The base of a benchtop dispensing robot carries a sliding work table and the bridge above it. Datum: x from the centre line, y back from the front, z up from the bench, in mm.

- Two 15 mm guide rails, 640 long: seats at z 119, x ±28, y 59 to 699; M4 at 60 pitch.
- Belt drive below, on faces at z 109: motor at y 674 (47.14 square pattern, 38.1 pilot); idler at y 80, adjustable from 77 to 85.
- Bridge: upright faces at x ±262, each with four M8 at y 547.5 and 587.5, z 48 and 98, and two 6 mm dowels at the same y, z 73. The face at x −262 also has a 22 mm cable hole at y 567.5, z 73.
- Steel cover over the rails, 150 wide, which keeps drips out: its end plates stand at z 140, on M4 at x ±65, y 46 and 711.
- Home sensor beside the rails: M3 at x 49, y 657 and 677; 10 mm hole for its lead at x 46, y 629.
- Feet: M8 at x ±233, y 100 and 599, z 14.5.
- Keep x ±220, z 16 to 80 free for electronics. Runners for their tray: M4 at x ±238, y 229 and 409, z 14.5.
- Rear cover at y 612: M4 at x ±110 and ±215, z 100. Earth lead: M4 from below at x 200, y 409, z 98.
- Loads: 110 N on the table, 350 N from the bridge, whose columns stand 130 mm outside its faces, 190 N sideways at z 565.
- Indoors, with adhesive drips; a smooth outside.
- 300 a year.

One piece has to hold rails, drive and bridge in line and also be the visible housing. At 300 a year a sand pattern pays, so I cast A356 with 6 mm walls and mill only the seats, with 2.5 mm of stock on the rail bed.

The sides lean 2° and inner features 1.5°, to leave the mould. The rails lie in a trough 112 mm wide that runs out behind the shell as a tail, so the box need not be as long as the rails. Milling the rail bed leaves a shoulder at x −35.5, against which one rail is set straight. Pads under the trough give motor and tensioner a flat 10 mm bed.

The sideways load puts at most 190 × 492 / 2 = 47 N·m on each bridge joint. Over bolts 50 mm apart that is about 470 N a bolt. The bridge's weight bears 130 mm outside the faces: even with all of it on one side it adds 350 × 130 = 46 N·m, so a bolt takes at most about 920 N, which is little for M8. Pads 16 mm thick give M8 two diameters of thread in aluminium. Four cross ribs, 6 mm thick, tie the trough to the shell and end above the electronics.

The model, in build123d:

```python
"""Chassis."""

from functools import cache
from math import radians, sin, tan
from build123d import *

CUT, ADD = Mode.SUBTRACT, Mode.ADD
UP, DOWN, RIGHT, LEFT, BACK, FRONT = (0, 0, 1), (0, 0, -1), (1, 0, 0), (-1, 0, 0), (0, 1, 0), (0, -1, 0)
SIDES = (-1, 1)
PITCH = {3: 0.5, 4: 0.7, 5: 0.8, 6: 1.0, 8: 1.25}
TAP_DRILL = {3: 2.5, 4: 3.3, 5: 4.2, 6: 5.0, 8: 6.8}
CLEARANCE = {3: 3.4, 4: 4.5, 5: 5.5, 6: 6.6, 8: 9.0}
POINT_ANGLE = 140
LEAD_IN = 0.5
TIGHT = -0.01
SHEET = 1.5
CAST_GAP = 1.5
Y_TRAVEL = 500
HEAD_X = 10
TABLE_U = Y_TRAVEL / 2
WIDTH = 810
DEPTH = 717
BASE_W, BASE_TOP, SKIRT_Z, BASE_FRONT, BASE_REAR = 519, 140, 35, 31, 616
WALL, SHOULDER_R, SIDE_DRAFT, DRAFT, CAST_R, STOCK = 6, 24, 2, 1.5, 3, 2.5
TROUGH_W, TROUGH_Y, TROUGH_FLOOR, TAIL_W = 112, (48, 710), 110, 148
RIBS = [(229, 102), (409, 102), (523, 85), (606, 92)]  # y and lower edge
RIB_T, PAD_X, PAD_T = 6, 262, 16
FEET = [(s * 233, y) for y in (100, 599) for s in SIDES]  # the rear pair stands behind the bridge's weight
TRAY_POSTS = [(s * 238, y) for y, _ in RIBS[:2] for s in SIDES]
FOOT_BOSS_D, POST_D = 16, 11
TOOLING_HOLES = [(0, y) for y in (140, 300, 460, 580)]  # hold the casting while it is milled
FLOOR_Z = 16
REAR_Y = 612
TRAY_Z = FLOOR_Z - SHEET
REAR_TOP, REAR_SCREW_Z, REAR_SCREW_X = TROUGH_FLOOR - CAST_GAP, 100, (-215, -110, 110, 215)
CHASSIS_EARTH = (200, RIBS[1][0], 98)
COLUMN_Y = 520
SPACER_D = 95
SPACER_Z = (24, 115)
JOINT_Y, JOINT_Z = COLUMN_Y + SPACER_D / 2, 73
BRIDGE_BOLTS = [(JOINT_Y + s * 20, JOINT_Z + t * 25) for s in SIDES for t in SIDES]
BRIDGE_DOWELS = [(JOINT_Y + s * 20, JOINT_Z) for s in SIDES]
CABLE_BORE = 22
BEAM_Z = 565
X_SEAT_Y = 561
Y_COVER_FRONT = 40
END_PLATE_T, END_PLATE_SCREW_X = 12, 65
Y_SEAT_Z, Y_MIDDLE = 119, 366
X_AXIS = Plane((0, X_SEAT_Y, BEAM_Z), RIGHT, FRONT)
Y_AXIS = Plane((0, Y_MIDDLE, Y_SEAT_Z), FRONT, UP)
RAIL_W = 15
RAIL_PITCH = 60
RAIL_V = 28
BELT_AXES = {"X": dict(frame=X_AXIS, carriage=HEAD_X, motor=-345, idler=345, rail=730, rail_at=0, holes=12, home=-351),
             "Y": dict(frame=Y_AXIS, carriage=TABLE_U, motor=-308, idler=286, rail=640, rail_at=-13, holes=11, home=-301)}
BED_T, CHANNEL_W, CHANNEL_DEEP = 10, 41, 2
MOTOR_W = 56.4
MOTOR_SCREWS = 47.14
MOTOR_PILOT = 38.1
FLANGE_D = 18
TENSIONER = (-34, 16)
TENSIONER_W = 30
LOCK_U = -25
LOCK_V = 10
ANCHOR_U = 24
SLACKEN, TAKE_UP, IDLER_SLOT = 5, 3, FLANGE_D + 2  # slackened, an endless belt lifts over a flange
CARRIAGE_W = 97
FLAG_T = 1
SENSOR_V = (CARRIAGE_W + FLAG_T) / 2
SENSOR_SCREWS = 20
SENSOR_HOLE_U = 38
SENSOR_HOLE_D = 10


def blend(before, corner, after, radius):
    """Start, middle and end of the arc that rounds a corner."""
    a, b = (before - corner).normalized(), (after - corner).normalized()
    half = radians(a.get_angle(b)) / 2
    return corner + a * radius / tan(half), corner + (a + b).normalized() * radius * (1 / sin(half) - 1), corner + b * radius / tan(half)


def outline(corners):
    """A face through corners (x, y) or (x, y, radius)."""
    points = [Vector(c[0], c[1]) for c in corners]
    turns = [blend(points[k - 1], points[k], points[(k + 1) % len(points)], c[2]) if len(c) > 2 and c[2] else (points[k],) for k, c in enumerate(corners)]
    edges = []
    for turn, following in zip(turns, turns[1:] + turns[:1]):
        if len(turn) == 3:
            edges.append(Edge.make_three_point_arc(*turn))
        if (following[0] - turn[-1]).length > 1e-6:
            edges.append(Edge.make_line(turn[-1], following[0]))
    return Face(Wire(edges))


def rectangle(a, b, radius=0):
    return [(a[0], b[0], radius), (a[1], b[0], radius), (a[1], b[1], radius), (a[0], b[1], radius)]


def about(width, middle=0):
    return middle - width / 2, middle + width / 2


def square(pitch, x=0, y=0):
    return [(x + s * pitch / 2, y + t * pitch / 2) for s in SIDES for t in SIDES]


def mirrored(half):
    """A half outline, completed across its second axis."""
    return half + [(-c[0], *c[1:]) for c in reversed(half)]


def prism(axis, corners, span, mode=ADD):
    """Extrudes an outline along X (corners in y, z), Y (x, z) or Z (x, y)."""
    low, high = sorted(span)
    plane, way = {"X": (Plane.YZ.offset(low), RIGHT), "Y": (Plane.XZ.offset(-low), BACK), "Z": (Plane.XY.offset(low), UP)}[axis]
    extrude(plane * outline(corners), high - low, way, mode=mode)


def slab(x, y, z, mode=ADD):
    prism("Z", rectangle(x, y), z, mode)


def seat(point, way):
    return Location(Plane(point, z_dir=way))


def turned(profile, way=UP, points=((0, 0, 0),), mode=ADD):
    """Revolves a closed profile of (diameter, height) about an axis through each point."""
    body = Solid.revolve(Plane.XZ * outline([(c[0] / 2, *c[1:]) for c in profile]), 360, Axis.Z)
    with Locations(*[seat(p, way) for p in points]):
        add(body, mode=mode)


def sink(steps, way, points):
    """Holes of (diameter, depth) steps, entered from a face that looks along way."""
    turned([(0, 0), *[(d, -z) for d, z in steps], *([(0, -steps[-1][1])] if steps[-1][0] else [])], way, points, CUT)


def tip(d, depth):
    return [(d, depth), (0, depth + d / 2 / tan(radians(POINT_ANGLE / 2)))]


def drilled(d, depth, way, points):
    sink([(d, 0), (d, depth)], way, points)


def tapped(size, depth, way, points):
    """A blind thread, with its pilot drilled three pitches deeper."""
    sink([(size, 0), (size, depth), (TAP_DRILL[size], depth), *tip(TAP_DRILL[size], depth + 3 * PITCH[size])], way, points)


def reamed(d, depth, way, points, blind=True):
    """An H7 hole with a lead-in."""
    sink([(d + 2 * LEAD_IN, 0), (d, LEAD_IN), (d, depth), *([(round(d) - 0.2, depth), *tip(round(d) - 0.2, depth + 1)] if blind else [])], way, points)


def jig_reamed(d, depth, way, points):
    """A dowel's hole with a lead-in, reamed right down to the drill's point; TIGHT makes it 0.01 under size, so that it grips."""
    sink([(d + 2 * LEAD_IN, 0), (d, LEAD_IN), *tip(d, depth)], way, points)


def at_x(x, points):
    return [(x, y, z) for y, z in points]


def at_y(y, points):
    return [(x, y, z) for x, z in points]


def at_z(z, points):
    return [(x, y, z) for x, y in points]


def rail_holes(axis):
    a = BELT_AXES[axis]
    return [(a["rail_at"] + (k - (a["holes"] - 1) / 2) * RAIL_PITCH, s * RAIL_V) for s in SIDES for k in range(a["holes"])]


def sensor_holes(u, v):
    return [(u + s * SENSOR_SCREWS / 2, v) for s in SIDES]


def belt_bed(axis, frame):
    # The holes that a belt axis needs in its bed
    a, way = BELT_AXES[axis], frame.z_dir

    def on_bed(points):
        return [frame.from_local_coords((u, v, 0)) for u, v in points]

    tension = [(a["idler"] + u, s * LOCK_V) for u in (LOCK_U, ANCHOR_U) for s in SIDES]
    drilled(4, BED_T, way, on_bed(rail_holes(axis) + square(MOTOR_SCREWS, a["motor"]) + tension))
    drilled(3, BED_T, way, on_bed(sensor_holes(a["home"], SENSOR_V)))
    drilled(SENSOR_HOLE_D, BED_T, way, on_bed([(a["home"] + SENSOR_HOLE_U, SENSOR_V - 3)]))
    reamed(MOTOR_PILOT + 0.1, BED_T, -way, [frame.from_local_coords((a["motor"], 0, -BED_T))], blind=False)
    extrude(frame * outline(rectangle((a["idler"] - SLACKEN - IDLER_SLOT / 2, a["idler"] + TAKE_UP + IDLER_SLOT / 2), about(IDLER_SLOT), IDLER_SLOT / 2)), BED_T, -way, mode=CUT)


END_PLATE_Y = (Y_COVER_FRONT + END_PLATE_T / 2, DEPTH - END_PLATE_T / 2)
END_PLATE_SCREWS = [(s * END_PLATE_SCREW_X, y) for y in END_PLATE_Y for s in SIDES]


def shell_section(inset, low):
    half = BASE_W / 2 - inset
    lean = tan(radians(SIDE_DRAFT))
    return mirrored([(half + lean * (SKIRT_Z - low), low), (half - lean * (BASE_TOP - inset - SKIRT_Z), BASE_TOP - inset, SHOULDER_R - inset)])


def drafted(x, y, z, radius):
    """A block of that plan at height z[0], growing by the draft toward z[1]."""
    grow = abs(z[1] - z[0]) * tan(radians(DRAFT))
    plans = [Plane.XY.offset(h) * outline(rectangle((x[0] - g, x[1] + g), (y[0] - g, y[1] + g), radius + g)) for h, g in zip(z, (0, grow))]
    return Solid.make_loft([p.outer_wire() for p in plans], ruled=True)


@cache
def chassis_casting():
    """The chassis as cast, with stock on the faces that are milled."""
    ceiling, lean, side_lean = BASE_TOP - WALL, tan(radians(DRAFT)), tan(radians(SIDE_DRAFT))
    inside = ceiling + WALL / 2
    with BuildPart() as ribs:
        for y, low in RIBS:
            root = RIB_T / 2 + lean * (ceiling - low)
            half = [(RIB_T / 2, low, 2), (root, ceiling, CAST_R), (root + 2 * CAST_R, ceiling), (root + 2 * CAST_R, inside)]
            prism("X", [(y + c[0], *c[1:]) for c in mirrored(half)], about(BASE_W))
        for places, d in ((FEET, FOOT_BOSS_D), (TRAY_POSTS, POST_D)):
            low = TRAY_Z - STOCK
            turned([(0, low), (d, low), (d + 2 * lean * (inside - low), inside), (0, inside)], UP, at_z(0, places))
            for x, y in places:
                add(drafted(sorted((x, x * 1.1)), about(RIB_T, y), (SKIRT_Z, inside), 1))
        high = inside - CHASSIS_EARTH[2]
        turned([(0, 0), (POST_D, 0), (POST_D + 2 * lean * high, high), (0, high)], UP, [CHASSIS_EARTH])
        for s in SIDES:
            add(drafted(sorted((s * (PAD_X - PAD_T), s * PAD_X)), about(62, JOINT_Y), (SKIRT_Z, inside), 5))
        for x in REAR_SCREW_X:
            add(drafted(about(12, x), (RIBS[-1][0], REAR_Y + 1.5), (RIBS[-1][1], inside), 2))
        prism("Y", shell_section(WALL / 2, 0), (0, BASE_REAR - 2.8), Mode.INTERSECT)
    with BuildPart() as casting:
        prism("Y", shell_section(0, SKIRT_Z), (BASE_FRONT, BASE_REAR))
        prism("Y", shell_section(WALL, 0), (0, DEPTH), CUT)
        ends = lean * (BASE_TOP - SKIRT_Z)
        prism("X", [(BASE_FRONT, SKIRT_Z), (BASE_REAR, SKIRT_Z), (BASE_REAR - ends, BASE_TOP), (BASE_FRONT + ends, BASE_TOP)], about(WIDTH), Mode.INTERSECT)
        add(ribs.part)
        # The trough of the Y axis runs out into a tail
        prism("Z", rectangle(about(TAIL_W), (RIBS[-1][0], DEPTH), CAST_R), (ceiling, BASE_TOP))
        trough = drafted(about(TROUGH_W + 2 * WALL), (TROUGH_Y[0] - WALL + 1, TROUGH_Y[1] + WALL - 1), (TROUGH_FLOOR, inside), 13)
        add(trough.fillet(5, trough.faces().sort_by(Axis.Z)[0].edges()))
        root = TROUGH_W / 2 + WALL + lean * (ceiling - TROUGH_FLOOR) + 0.1
        prism("Y", mirrored([(root - 1, ceiling - 2 * CAST_R), (root, ceiling, CAST_R), (root + 2 * CAST_R, ceiling), (root + 2 * CAST_R, inside)]), (TROUGH_Y[0] + 8, TROUGH_Y[1] - 8))
        room = drafted(about(TROUGH_W), TROUGH_Y, (Y_SEAT_Z + STOCK, BASE_TOP + 1), 8)
        add(room.fillet(CAST_R, room.faces().sort_by(Axis.Z)[0].edges()), mode=CUT)
        channel = drafted(about(CHANNEL_W - 4), (TROUGH_Y[0] + 3, TROUGH_Y[1] - 3), (Y_SEAT_Z - CHANNEL_DEEP, Y_SEAT_Z + STOCK), 5)
        add(channel.fillet(2, channel.faces().sort_by(Axis.Z)[0].edges()), mode=CUT)
        for x, y in drive_pads():
            add(drafted(x, y, (Y_SEAT_Z - BED_T - STOCK, TROUGH_FLOOR + 1), 4))
        for s in SIDES:
            add(drafted(sorted((s * (BASE_W / 2 - 3), s * (PAD_X + 1.5))), about(SPACER_D - 6, JOINT_Y - 2), (SPACER_Z[1] - 2, SKIRT_Z), 2))
    return casting.part


def drive_pads():
    """Where the Y motor and tensioner sit under the trough."""
    a = BELT_AXES["Y"]
    return [(about(MOTOR_W + 2), about(MOTOR_W + 2, Y_MIDDLE - a["motor"])), (about(TENSIONER_W + 4), (Y_MIDDLE - a["idler"] - ANCHOR_U - 5, Y_MIDDLE - a["idler"] - TENSIONER[0] + 5))]


RAIL_BED = ((-RAIL_V - RAIL_W / 2, TROUGH_W / 2 - CAST_R - 0.4), (TROUGH_Y[0] + 3.5, TROUGH_Y[1] - 3.5))

with BuildPart() as chassis:
    add(chassis_casting())
    prism("Z", rectangle(*RAIL_BED, 6), (Y_SEAT_Z, Y_SEAT_Z + STOCK), CUT)
    for x, y in drive_pads():
        slab((x[0] - 1, x[1] + 1), (y[0] - 1, y[1] + 1), (Y_SEAT_Z - BED_T - STOCK, Y_SEAT_Z - BED_T), CUT)
    slab(about(WIDTH), (0, DEPTH), (0, TRAY_Z), CUT)
    for x in REAR_SCREW_X:
        slab(about(20, x), (REAR_Y, BASE_REAR), (RIBS[-1][1] - 1, REAR_TOP + 2), CUT)
    belt_bed("Y", Y_AXIS)
    drilled(CLEARANCE[6], BED_T, UP, at_z(Y_SEAT_Z, TOOLING_HOLES))
    tapped(4, 8, UP, at_z(BASE_TOP, END_PLATE_SCREWS))
    tapped(8, 18, DOWN, at_z(TRAY_Z, FEET))
    tapped(4, 10, DOWN, at_z(TRAY_Z, TRAY_POSTS))
    tapped(4, 8, DOWN, [CHASSIS_EARTH])
    drilled(4, 12, BACK, at_y(REAR_Y, [(x, REAR_SCREW_Z) for x in REAR_SCREW_X]))
    for s in SIDES:
        slab(sorted((s * PAD_X, s * WIDTH)), (0, DEPTH), (0, BASE_TOP), CUT)
        drilled(8, PAD_T + 3, (s, 0, 0), at_x(s * PAD_X, BRIDGE_BOLTS))
        jig_reamed(6 + TIGHT, 8.5, (s, 0, 0), at_x(s * PAD_X, BRIDGE_DOWELS))
    drilled(CABLE_BORE, PAD_T + 3, LEFT, [(-PAD_X, JOINT_Y, JOINT_Z)])

result = chassis.part
```
